Two of these hold the forearm of a robot's arm on the flat plate at its elbow. Pins between tube and plate take the elbow's torque; these parts keep the tube down on the pins.

Given, from the tube's centreline and the plate's face:
- Tube: eight-sided, 54 mm along the plate and 40 mm high, corners cut by 9 mm and rounded to 3 mm, wall 1.5 mm.
- Plate: M5 threads 35.5 mm to either side. Its lower edge lies at 43.5 mm, and another bracket stands on it from 45 mm on the upper side.
- The two stand 73 mm apart along the tube.
- Load: sideways pushes on the arm pry the tube off the plate with up to 100 Nm.
- The thin tube must be held firmly, but not crushed by an overtightened screw.

Outdoor use. 80 a year.

Prying puts about 100 / 0.073 = 1.4 kN on one strap. A bridge over the tube, with a screw in each foot, carries that straight into the plate.

I mill it from 7075 plate as a flat profile 10 mm wide, so nearly its whole shape is one contour. Only the corners between legs and feet are squared from above, in the setup that drills the holes, by an end mill whose own corners are rounded to 0.3 mm at most: the screws' heads stand 0.5 mm from the legs, or half that where a screw sits off-centre in its hole, and leave no room for the contour cutter's radius. Legs and top are 3.5 mm thick. The two legs together have 70 mm², so the pull gives 20 MPa. Bending counts for far more. At worst the tube bears only at its top corners, 18 mm from the centreline, while the middle of each leg stands at 29 mm: 685 N on a lever of 11 mm is 7.5 Nm. If one section of 10 × 3.5² / 6 = 20.4 mm³ took all of that, it would see 370 MPa, and 390 MPa with the pull, against a yield of about 460 MPa. It holds, but with little to spare. The clamping doesn't come on top: once the tube lifts off the plate, the strap carries the prying alone.

The inside has the tube's shape, with 0.25 mm of room at either side. With the strap resting on the tube, its feet stand 0.2 mm off the plate. The screws close that gap and so clamp the tube; then the feet land, and further tightening no longer squeezes it.

A tube of this size can easily come 0.4 mm off in width and height. An opening of just 54 mm wouldn't go over a wide one, so it is 54.5 mm; the pins place the tube sideways, and the room beside it does no harm. A tube wider than 54.4 mm goes back.

Feet cut for a height of 40 mm would leave a low tube loose and squeeze a high one too far, as the clamping has only 0.2 mm. So the contour leaves 0.5 mm too much on the feet. I measure the tube where the strap will sit, and a last cut brings the feet to that height less 0.2 mm, counted from the inside of the top. Each strap is marked for its tube and its place.

For a tube 40 mm high, as the model has it, the feet are 11.8 mm high. They end 41 mm from the centreline, inside the plate's edge and 4 mm from the bracket. Their holes are 5.5 mm for M5.

The model, in build123d:

```python
"""Forearm strap. Holds the tube on its two dowels, which take the elbow's torque; the feet land after two tenths, before the legs can yield."""

from build123d import *

PROFILE_W = 40
PROFILE_H = 54
PROFILE_CHAMFER = 9
STRAP_W = 10
STRAP_SCREW = 35.5
STRAP_FOOT = 12
TUBE_PLAY = 0.5  # the opening is so much wider than the tube, which can come 0.4 over its size
CLEARANCE = {3: 3.4, 4: 4.5, 5: 5.5, 6: 6.6, 8: 9}
CUT = Mode.SUBTRACT


def at_y(y):
    return Plane.XZ.offset(-y)


def both_sides(half):
    """An outline from its right half."""
    return [*half, *((-p[0], *p[1:]) for p in reversed(half))]


def outline(points, mode=Mode.ADD):
    """Adds a polygon to the open sketch; a third number rounds that corner."""
    with BuildSketch() as shape:
        Polygon(*[p[:2] for p in points], align=None)
        for x, y, *radius in points:
            if radius:
                fillet(shape.vertices().sort_by_distance((x, y, 0))[0], *radius)
    add(shape.sketch, mode=mode)


def holes(plane, spots, d, depth, mode=CUT):
    """Round holes from a plane; the depth has the sign of the axis that they run along."""
    with BuildSketch(plane) as circles:
        with Locations(*spots):
            Circle(d / 2)
    extrude(circles.sketch, amount=-depth if plane.z_dir == Plane.XZ.z_dir else depth, mode=mode)


h, w, c = (PROFILE_H + TUBE_PLAY) / 2, PROFILE_W, PROFILE_CHAMFER
with BuildPart() as strap:
    with BuildSketch():
        # the feet are milled last, to stand 0.2 off the plate on the tube that they will hold
        outline(both_sides([(STRAP_SCREW + 5.5, 0.2), (STRAP_SCREW + 5.5, STRAP_FOOT, 1), (h + 3.5, STRAP_FOOT), (h + 3.5, w - c + 1.5, 6), (h - c + 1.5, w + 3.5, 6)]))
        outline(both_sides([(h, 0), (h, w - c, 3), (h - c, w, 3)]), CUT)
    extrude(amount=STRAP_W / 2, both=True)
    holes(at_y(0), [(s * STRAP_SCREW, 0) for s in (1, -1)], CLEARANCE[5], STRAP_FOOT)

result = strap.part
```
